This link joins a robot's shoulder to its elbow drive. Datum: shoulder axis; x along the arm, y along that axis, mm.
- Shoulder reducer: output face at y −140, Ø246, with 18 M10 on Ø226, 6 M16 on Ø176, a pin, and two grease holes on Ø170 and Ø124. Its fixed case lies on the +y side of that face: Ø268 to y −128, and Ø304 with screw heads to y −100.
- Shoulder column: radius 167 about the axis, y −76 to 45. Below the shoulder it narrows to a foot about 150 mm wide, which runs on down beyond that radius and whose cast face is at y −79. The arm swings past it, and backward until it meets a fixed lug, radius 150 to 198, y −58 to −20. Forward it swings 125° from upright; beyond that its neck meets a second lug, out to radius 270 at the same y.
- Homing gauge: two 6 mm pins, one in the column at y −50 and one in the hub at y −112.
- Elbow drive's ring: on x 486, centred on y 0, spigot Ø240, 16 M8 on Ø276 and a pin. The drive hangs inside, Ø192, down to x 390.
- Cable plate: 250 x 220, centred on x 310 at y −180. Fitters reach the plugs through its opening. On the same plane, at x 166, 2 M6 set 60 mm apart hold a cable bracket.
- Torque at the shoulder: 7,900 N m peak. Deflection matters more than strength.
- 150 a year.

The arm starts 140 mm beside the centre plane and ends on it, hollow, with a drive inside. Only a cored casting makes that in one piece. Ductile iron is over twice as stiff as aluminium, and this link sits close to the shoulder, where weight costs little torque.

Near the top it is a tube of about 294 mm outside and 252 inside. Even the whole 7,900 N m would stress it by only 7 MPa, so stiffness and casting set the walls, mostly 18 to 21 mm.

The neck crosses over from 207 mm out, clear of the column's 167, and blends into the flank with a 40 mm radius. Under it a 36 mm rib gives the rear stop a square face.

Swung fully forward, the arm's back passes the cast face of the column's foot. Left as cast, it would do so with little more than 1 mm between them, and each face can stray by more than that. So the back is milled to y −82 outside the hub's Ø348 facing too, on the front (−z) side up to x 183, which leaves 3 mm. The forward lug stops the neck only at about 131°, and there the foot's edge would strike the front corner of the neck's blend. A slanting cut at the same y clears that corner and stays about 9 mm off the neck itself.

In the hub the screw heads sit in counterbores, with 32 mm of iron under the M10 and 30 under the M16. The cable opening also holds the core. Most machining comes from three sides: hub, cable face and top. The rest is painted.

CAD program (build123d, mm):

```python
"""Lower arm."""

import math
from collections import namedtuple
from dataclasses import dataclass
from functools import cache
from build123d import *

STOCK = 3  # on the machined faces of castings
DRAFT = 1.5
LEAD_IN = 0.5
SEAT_PLAY = 0.07
CUTTER_R = 10  # the corners of milled flats
ROUND = math.sqrt(0.5)  # the fullness of a conic that is a circle's arc
Thread = namedtuple("Thread", "pitch clear head sink")
M = {3: Thread(0.5, 3.4, 5.5, 6.5), 4: Thread(0.7, 4.5, 7, 8), 5: Thread(0.8, 5.5, 8.5, 10), 6: Thread(1, 6.6, 10, 11), 8: Thread(1.25, 9, 13, 15),
     10: Thread(1.5, 11, 16, 18), 12: Thread(1.75, 13.5, 18, 20), 16: Thread(2, 17.5, 24, 26), 20: Thread(2.5, 22, 30, 33)}


def polar(r, angles):
    return [(r * math.cos(math.radians(a)), r * math.sin(math.radians(a))) for a in angles]


def evenly(count, first=0):
    return [first + 360 * k / count for k in range(count)]


def facing(way, at, u=0, v=0):
    """The plane at that coordinate which looks along way ("+X" to "-Z"); u and v shift its origin along the other two axes."""
    sign, k = (1 if way[0] == "+" else -1), "XYZ".index(way[1])
    origin = [u, v]
    origin[k:k] = [at]
    return Plane(origin, x_dir=(0, 1, 0) if k == 0 else (1, 0, 0), z_dir=[sign * (i == k) for i in range(3)])


@dataclass
class Holes:
    """Like holes that go in from a plane. A thread is drawn at its major diameter; a counterbore has its floor on the plane and is open for rise above it."""
    plane: Plane
    spots: list
    d: float
    depth: float
    kind: str = "drill"  # "drill", "tap" or "ream"
    through: bool = False
    sink: float = 0
    rise: float = 0
    pitch: float = 0
    drilled: float = 0  # the depth of the drill under a thread or a reamed hole
    notches: list = ()  # the angle toward which each counterbore is open

    def __post_init__(self):
        if self.kind == "tap":
            self.pitch = self.pitch or M[self.d].pitch
        self.core = round(self.d - self.pitch + 1e-6, 1) if self.kind == "tap" else self.d - 0.2 * (self.kind == "ream")
        self.drilled = self.drilled or self.depth + (0 if self.through or self.kind == "drill" else 2.5 * self.pitch + 0.5 if self.kind == "tap" else 1)


def tapped(plane, spots, m, depth, through=False, **more):
    return Holes(plane, spots, m, depth, "tap", through, **more)


def reamed(plane, spots, d, depth, through=False, **more):
    return Holes(plane, spots, d, depth, "ream", through, **more)


def cleared(plane, spots, m, grip, rise=0, sink=0):
    """Clearance holes for screws whose heads bear on the plane."""
    return Holes(plane, spots, M[m].clear, grip, through=True, sink=(sink or M[m].sink) * bool(rise), rise=rise)


@dataclass
class Seat:
    """A round seat: faced to the radius face on its plane, then bored in steps of (radius, depth). The step numbered pilot has a lead-in."""
    plane: Plane
    face: float
    steps: list
    pilot: int = 0
    clear: float = 16  # how far the facing reaches above the plane


@dataclass
class Flat:
    """A milled flat or slot: a rectangle with round corners about the plane's origin."""
    plane: Plane
    length: float
    width: float
    corner: float = CUTTER_R


class Round(float):
    """The radius of a rounded corner in a turned shape."""


REAR_RIB, REAR_RIB_W = [(182, -84), (214, -84), (214, -26), (182, -26)], 36  # the rib: along the arm, and y
L_OUT = -140
L_FLANGE_R = 152
L_CASE_R = 134
L_CASE_FRONT = -128
L_CARRIER_R = 123
L_SMALL_SCREWS = polar(113, [group + a for group in evenly(3) for a in range(-30, 31, 12)])
L_LARGE_SCREWS = polar(88, [group + a for group in evenly(3) for a in (-10, 10)])
L_DOWELS, L_GREASE = polar(101, evenly(3)), polar(85, [168]) + polar(62, [168])
L_SMALL_HEADS, L_LARGE_HEADS = -172, -170
HUB_TAPS = [(66, -z) for z in (62, 75, 88)] + [(x, 86) for x in (58, 71, 84)]
HUB_FLAT, HUB_FLAT_L, HUB_HOLE = (-161, -120), 110, (166, 169, -92)  # the flat for the home gauge; the second gauge hole under the hub: angle, radius, y
LOWER_ROWS = [(0, -196, -78, -94, 168, 2.6, 6), (100, -194, -78, -95, 167, 2.6, 6), (190, -178, -79, -98, 161, 2.8, 4), (265, -168, -72, -100, 149, 2.8, 2),
              (345, -164, -50, -96, 145, 2.4, 1.4), (400, -161, -40, -96, 125, 2, 1.2), (445, -157, -44, -96, 100, 1.6, 1), (466, -146, -56, -98, 70, 1.2, 1), (473, -128, -70, -98, 34, 1, 1)]
NECK_ROWS = [(207, -135, 20, -84, 120, 1, 0.62), (216, -140, 40, -84, 131, 1, 0.62), (263, -140, 62, -80, 136, 1, 0.68), (330, -140, 96, -52, 135, 0.85, 0.72),
             (392, -140, 127, -18, 136, 0.74, ROUND), (443, -147, 147, 0, 147, ROUND, ROUND), (466, -149, 149, 0, 149, ROUND, ROUND), (489, -149, 149, 0, 149, ROUND, ROUND)]
LOWER_ROOM = [(88, -174, -112, -128, 140, 2, 2.4), (140, -168, -106, -122, 141, 2.2, 2.6), (192, -159, -99, -114, 139, 2.4, 3), (265, -150, -91, -108, 130, 2.6, 2), (345, -146, -70, -100, 126, 2.2, 1.4),
              (400, -143, -60, -98, 104, 2, 1.2), (434, -139, -62, -98, 78, 1.6, 1.1), (447, -130, -72, -98, 56, 1.2, 1.05)]
NECK_ROOM = [(226, -120, 10, -84, 104, 0.95, 0.62), (235, -122, 26, -84, 113, 0.95, 0.62), (269, -122, 43, -80, 116, 0.95, 0.68), (335, -122, 77, -52, 115, 0.85, 0.72),
             (397, -122, 108, -18, 117, 0.74, ROUND), (440, -126, 126, 0, 126, ROUND, ROUND), (458, -122, 122, 0, 122, ROUND, ROUND)]
HUB_WALL = [(0, -200), (152, -200), (152, -122), (170, -114), (170, -80), (0, -80)]  # what stays solid round the shoulder reducer: radius, y
LOWER_SEAM, LOWER_TOP, LOWER_BLEND = -82, 486, 40
OVAL_X, OVAL_Y, OVAL_R, OVAL_STRAIGHT, OVAL_RIM = 310, -180, 110, 30, 19
OVAL_SCREWS = [(side * (OVAL_STRAIGHT / 2 + u), v) for u, v in polar(OVAL_R - 9, (32, -32, 76, -76)) for side in (1, -1)]
E_RING_PILOT = (120, 5)
E_RING_SCREWS = polar(138, evenly(16, 11.25))
E_RING_DOWEL = polar(136, [0])
MARK_PAD, MARK_SLOT = (32, 28, 5), (6.35, 2.5)  # the slot for the home key is set out from a land of this length, width and height, which this arm does not have; the slot's width and depth
HOME_PIN = 6
L_HOME = [(168, -50), (168, -112)]
ARM_BRACKET_SCREWS = [(166, 30), (166, -30)]
OVAL_AT = facing("-Y", OVAL_Y, OVAL_X)


def mark_slot(x, y):
    return Flat(facing("-Y", y - MARK_PAD[2] + MARK_SLOT[1], x), MARK_PAD[0] + 10, MARK_SLOT[0], MARK_SLOT[0] / 2)


def radial(r, angle, z):
    """The plane that looks outward at that place on a cylinder."""
    (x, y), = polar(1, [angle])
    return Plane((r * x, r * y, z), x_dir=(0, 0, 1), z_dir=(x, y, 0))


def home_hole(axis, angle, r, at):
    """A gauge hole in a link's round, at that angle about the axis, which is a plane's z."""
    return reamed(Plane(axis.location * radial(r, angle, at).location), [(0, 0)], HOME_PIN, 9, drilled=9.5)


def named(**features):
    return namedtuple("Work", features)(**features)


CROSS_AXIS = facing("+Y", 0)  # of a link
HUB_SKIN = LOWER_ROWS[0][1]
LOWER_WORK = named(
    hub=Seat(facing("+Y", LOWER_SEAM), 174, [(L_FLANGE_R + 2, 21), (L_CASE_R + 3, LOWER_SEAM - L_CASE_FRONT + 4), (L_CARRIER_R + SEAT_PLAY, LOWER_SEAM - L_OUT)], 2, 6),
    # the back and the corner of the neck's blend, which pass the column's foot on the way to the forward stop
    back=Flat(facing("+Y", LOWER_SEAM, 123, -105), 120, 150), blend=Flat(facing("+Y", LOWER_SEAM, 185, -150).rotated((0, 40, 0)), 80, 50),
    small=cleared(facing("-Y", L_SMALL_HEADS), L_SMALL_SCREWS, 10, L_OUT - L_SMALL_HEADS, L_SMALL_HEADS - HUB_SKIN),
    large=cleared(facing("-Y", L_LARGE_HEADS), L_LARGE_SCREWS, 16, L_OUT - L_LARGE_HEADS, L_LARGE_HEADS - HUB_SKIN),
    dowels=reamed(facing("-Y", HUB_SKIN), [(x, -z) for x, z in L_DOWELS], 8, L_OUT - HUB_SKIN, True),
    grease=tapped(facing("-Y", HUB_SKIN + 10), L_GREASE, 10, 14, drilled=L_OUT - HUB_SKIN - 9, sink=16, rise=10),
    taps=tapped(facing("-Y", HUB_SKIN + 8), HUB_TAPS, 5, 10, sink=6, rise=8), gauge=reamed(facing("-Z", HUB_FLAT[0], 0, HUB_FLAT[1] - 10), [(0, 0)], 6, 10, rise=2, drilled=10.5),
    oval=Flat(facing("-Y", OVAL_Y, OVAL_X + 8), 2 * OVAL_R + OVAL_STRAIGHT + 10, 2 * OVAL_R + 30), land=Flat(facing("-Y", OVAL_Y, 175), 100, 108),
    plate=tapped(OVAL_AT, OVAL_SCREWS, 6, 14), bracket=tapped(facing("-Y", OVAL_Y), ARM_BRACKET_SCREWS, 6, 11),
    top=Seat(facing("+X", LOWER_TOP), 153, [(E_RING_PILOT[0] + SEAT_PLAY, 33)]),
    ring=tapped(facing("+X", LOWER_TOP), E_RING_SCREWS, 8, 17), dowel=reamed(facing("+X", LOWER_TOP), E_RING_DOWEL, 8, 11), mark=mark_slot(LOWER_TOP - 7, -143),
    home=home_hole(CROSS_AXIS, 270, *L_HOME[1]), under=home_hole(CROSS_AXIS, *HUB_HOLE))


def chamfered(points):
    """The (radius, z) corners of a turned shape. A third number chamfers that corner; a Round gives the two ends of its arc."""
    corners = []
    for before, (r, z, *edge), after in zip(points[-1:] + points, points, points[1:] + points[:1]):
        corners += [(r + (p[0] - r) * edge[0] / math.dist(p[:2], (r, z)), z + (p[1] - z) * edge[0] / math.dist(p[:2], (r, z))) for p in (before, after)] if edge else [(r, z)]
    return corners


def half_section(points):
    with BuildSketch(Plane.XZ) as sketch:
        with BuildLine():
            Polyline(*chamfered([corner[:2] if isinstance(corner[-1], Round) else corner for corner in points]), close=True)
        make_face()
        for r, z, radius in (corner for corner in points if isinstance(corner[-1], Round)):
            fillet(vertices().sort_by_distance((r, z, 0))[0], radius)
    return sketch.sketch


def turned(points):
    with BuildPart() as part:
        revolve(half_section(points), Axis.Z)
    return part.part


def hole_tools(h):
    r, core, past = h.d / 2, h.core / 2, 0.5 * h.through
    points = [(0, h.rise), (h.sink / 2, h.rise), (h.sink / 2, 0), (r, 0)] if h.sink else [(0, h.rise), (r, h.rise)]
    points.append((r, -h.depth - past))
    if h.drilled > h.depth:
        points += [(core, -h.depth), (core, -h.drilled)]
    points.append((0, -h.drilled - (past or core * math.tan(math.radians(31)))))
    tool = turned(points)
    if h.notches:
        tool += Solid.make_box(h.sink, h.sink, h.rise, Plane((0, -h.sink / 2, 0)))
    return [tool.moved(h.plane.location * Pos(*spot) * Rot(0, 0, turn)) for spot, turn in zip(h.spots, h.notches or [0] * len(h.spots))]


def seat_tool(seat):
    points, z = [(0, seat.clear)] + ([(seat.face, seat.clear), (seat.face, 0)] if seat.face else []), 0
    for k, (r, depth) in enumerate(seat.steps):
        if k == seat.pilot:
            points += [(r + LEAD_IN, seat.clear)] * (len(points) == 1) + [(r + LEAD_IN, z), (r, z - LEAD_IN)]
        else:
            points.append((r, z if len(points) > 1 else seat.clear))
        z = -depth
        points.append((r, z))
    return turned(points + [(0, z)]).moved(seat.plane.location)


def flat_tool(flat):
    with BuildPart() as tool:
        with BuildSketch(flat.plane):
            if flat.corner < flat.width / 2:
                RectangleRounded(flat.length, flat.width, flat.corner)
            else:
                SlotOverall(flat.length, flat.width)
        extrude(amount=20)
    return tool.part


def machine(work):
    """Takes the flats, seats and holes off the part that is being built."""
    for feature in work:
        if not isinstance(feature, Holes):
            add(flat_tool(feature) if isinstance(feature, Flat) else seat_tool(feature), mode=Mode.SUBTRACT)
    add([tool for feature in work if isinstance(feature, Holes) for tool in hole_tools(feature)], mode=Mode.SUBTRACT)


def even(rows, count):
    """Rows at even steps, on curves that pass through the given ones and never overshoot them."""
    steps = [math.hypot(b[0] - a[0], max(abs(v - u) for u, v in zip(a[1:5], b[1:5]))) for a, b in zip(rows, rows[1:])]
    rates = [[(v - u) / h for u, v in zip(a, b)] for a, b, h in zip(rows, rows[1:], steps)]
    slopes = [rates[0], *([2 * p * q / (p + q) if p * q > 0 else 0 for p, q in zip(a, b)] for a, b in zip(rates, rates[1:])), rates[-1]]
    out = []
    for i in range(count):
        s, k = i * sum(steps) / (count - 1), 0
        while k < len(steps) - 1 and s > steps[k]:
            s, k = s - steps[k], k + 1
        t, h = s / steps[k], steps[k]
        out.append([(1 + 2 * t) * (1 - t) ** 2 * a + t * (1 - t) ** 2 * h * p + t * t * (3 - 2 * t) * b + t * t * (t - 1) * h * q
                    for a, b, p, q in zip(rows[k], rows[k + 1], slopes[k], slopes[k + 1])])
    return out


def link_section(x, y0, y1, crest, half, near, far, sides=(1, -1)):
    """A link's section: four conics, which lean in from the parting plane z = 0 by the draft."""
    edges = []
    for side in sides:
        for y, full in ((y0, near), (y1, far)):
            lean = math.copysign(half * math.tan(math.radians(DRAFT)) * max(0, 1 - ROUND / full), crest - y)
            edges.append(Edge.make_bezier((x, y, 0), (x, y + lean, side * half), (x, crest, side * half), weights=[1, full, 1]))
    if len(sides) == 1:
        edges.append(Edge.make_line((x, y0, 0), (x, y1, 0)))
    return Face(Wire(edges))


def link_body(rows, barrel=True, count=30):
    """The loft through the rows; with barrel, its first section is swung round the joint's axis to close it."""
    with BuildPart() as body:
        loft([link_section(*row) for row in even(rows, count)])
        if barrel:
            revolve(link_section(*rows[0], sides=(-1 if rows[1][0] > 0 else 1,)), Axis.Y, 180)
    return body.part


@cache
def lower_arm_skin():
    with BuildPart() as neck:
        add(link_body(NECK_ROWS, barrel=False, count=20))
        for lean in (DRAFT, -DRAFT):
            split(bisect_by=facing("+X", NECK_ROWS[0][0] + 0.3).rotated((0, lean, 0)))
    with BuildPart() as arm:
        add(link_body(LOWER_ROWS))
        add(neck.part)
        fillet(edges(Select.NEW), LOWER_BLEND)
        with BuildSketch():
            Polygon(*REAR_RIB, align=None)
            fillet(vertices(), 5)
        extrude(amount=REAR_RIB_W / 2, both=True, taper=2 * DRAFT)
        for y, grow in ((OVAL_Y - STOCK, 1), (OVAL_Y + 8, 4), (OVAL_Y + 20, 9), (OVAL_Y + 45, 12)):
            with BuildSketch(facing("-Y", y, OVAL_X)):
                SlotCenterToCenter(OVAL_STRAIGHT, 2 * (OVAL_R + grow))
        loft()
        with BuildSketch(facing("+X", -HUB_FLAT_L / 2)):
            Polygon(HUB_FLAT[::-1], (HUB_FLAT[1] + 2, -180), (-200, -180), (-200, HUB_FLAT[0]), align=None)
        extrude(amount=HUB_FLAT_L, taper=-2, mode=Mode.SUBTRACT)
    return arm.part


@cache
def lower_arm_room():
    with BuildPart() as room:
        add(link_body(LOWER_ROOM, barrel=False, count=16))
        add(turned(HUB_WALL).moved(facing("+Y", 0).location), mode=Mode.SUBTRACT)
        with Locations((ARM_BRACKET_SCREWS[0][0], OVAL_Y, 0)):  # under the bracket's screws
            Box(30, 48, 90, mode=Mode.SUBTRACT)
        add(link_body(NECK_ROOM, barrel=False, count=16))
        with BuildSketch(OVAL_AT.offset(2 * STOCK)):
            SlotCenterToCenter(OVAL_STRAIGHT, 2 * (OVAL_R - OVAL_RIM))
        extrude(amount=-55, taper=DRAFT)
    return room.part


with BuildPart() as arm:
    add(lower_arm_skin())
    add(lower_arm_room(), mode=Mode.SUBTRACT)
    machine(LOWER_WORK)

result = arm.part
```
